- Fixed to the end of a 5 mm piston rod, this part pulls two levers back as a gripper closes. Datum: the rod's end face, distances ahead of it.
- Rod: M1.6 thread, 4.2 mm deep; end face 4.2 mm across.
- Levers: hardened round tips, 2.2 mm across, roll and slide between the rod's end and this part. They are forked, with a 2.5 mm gap round the axis.
- Pull: 60 N at 8 bar, shared by both levers.
- Jaws ahead: their backs lie 1.5 mm from the datum with the rod out and 4.9 mm with it back, while their ends close from 6.0 to 1.7 mm apart. The rear edges are bevelled by 0.8 mm.
- Fitted from the front with a hexagon key.
- Greased and enclosed; 1,000 a year.

The lever tips rub on one narrow face, so I turn this screw from bar that is already hard, 450 HB. Nothing distorts afterwards, and shoulder and flange come from one chucking.

A neck 2.1 mm across and 2.23 mm long gives the tips 0.03 mm of play and passes through their forks. The flange is 4.2 mm across, like the rod's end, and 0.8 mm thick. Ahead of it the head narrows to 3 mm, since the jaw ends approach from both sides. It ends 4.13 mm from the rod, so the closed jaws pass 0.8 mm ahead of it.

An undercut of 1.15 mm behind the thread lets the shoulder seat fully. It is the weakest section: 60 N on 1.04 mm² is 58 MPa, plus the tightening load. The head has a 1.5 mm hexagon socket, 1 mm deep.

The model, in build123d:

```python
"""Rod screw. The origin is the middle of its shoulder, and the thread points up."""

from collections import namedtuple
from math import radians, tan
from build123d import *

Tapped = namedtuple("Tapped", "d pitch length drilled point", defaults=[140])
Socket = namedtuple("Socket", "key depth drilled")
EDGE = 0.2
LEAD_IN = 0.3
RUNNING_PLAY = 0.03
ROD_THREAD = Tapped(1.6, 0.35, 4.2, 4.9)
ROD_TIP_R = 1.1
NECK_L = 2 * ROD_TIP_R + RUNNING_PLAY
NECK_D, ROD_SCREW_L, UNDERCUT_D, UNDERCUT_L = 2.1, 3.5, 1.15, 1.1
ROD_FLANGE_D, ROD_FLANGE_T, ROD_HEAD_D, ROD_HEAD_H = 4.2, 0.8, 3, 1.9
ROD_SCREW_SOCKET = Socket(1.5, 1, 1.15)


def facing(way, *points):
    """Places on a face that looks the given way."""
    return Locations(*[Plane(point, z_dir=way).location for point in points])


def sink(d, angle=90, down=0):
    """A countersink or drill point at each current place."""
    with Locations((0, 0, -down)):
        Cone(0, d / 2, d / 2 / tan(radians(angle / 2)), align=(Align.CENTER, Align.CENTER, Align.MAX), mode=Mode.SUBTRACT)


def drill(d, depth, point=180):
    """A blind hole at each current place."""
    Cylinder(d / 2, depth, align=(Align.CENTER, Align.CENTER, Align.MAX), mode=Mode.SUBTRACT)
    if point < 180:
        sink(d, point, depth)


def hex_socket(z, across_flats, depth):
    with BuildSketch(Plane.XY.offset(z)) as socket:
        RegularPolygon(across_flats / 2, 6, major_radius=False)
    extrude(socket.sketch, -depth, mode=Mode.SUBTRACT)


def broach(socket, z):
    """A hexagon socket in the face at z that looks down."""
    with facing((0, 0, -1), (0, 0, z)):
        drill(socket.key, socket.drilled, 140)
    hex_socket(z + socket.depth, socket.key, socket.depth)


def half_section(*points):
    """A sketch through (diameter, z) corners, to revolve about z."""
    with BuildSketch(Plane.XZ) as sketch:
        with BuildLine():
            Polyline(*[(d / 2, z) for d, z in points], close=True)
        make_face()
    return sketch.sketch


def ring_groove(inner_d, outer_d, z, width):
    revolve(half_section((inner_d, z), (outer_d, z), (outer_d, z + width), (inner_d, z + width)), Axis.Z, mode=Mode.SUBTRACT)


d, flange, top = ROD_THREAD.d, -NECK_L - ROD_FLANGE_T, -NECK_L - ROD_HEAD_H
with BuildPart() as screw:
    revolve(half_section(
        (0, top), (ROD_HEAD_D - 2 * EDGE, top), (ROD_HEAD_D, top + EDGE), (ROD_HEAD_D, flange),
        (ROD_FLANGE_D - 2 * EDGE, flange), (ROD_FLANGE_D, flange + EDGE), (ROD_FLANGE_D, -NECK_L), (NECK_D, -NECK_L), (NECK_D, 0),
        (d, 0), (d, ROD_SCREW_L - LEAD_IN), (d - 2 * LEAD_IN, ROD_SCREW_L), (0, ROD_SCREW_L)), Axis.Z)
    ring_groove(UNDERCUT_D, NECK_D, 0, UNDERCUT_L)
    broach(ROD_SCREW_SOCKET, top)

result = screw.part
```
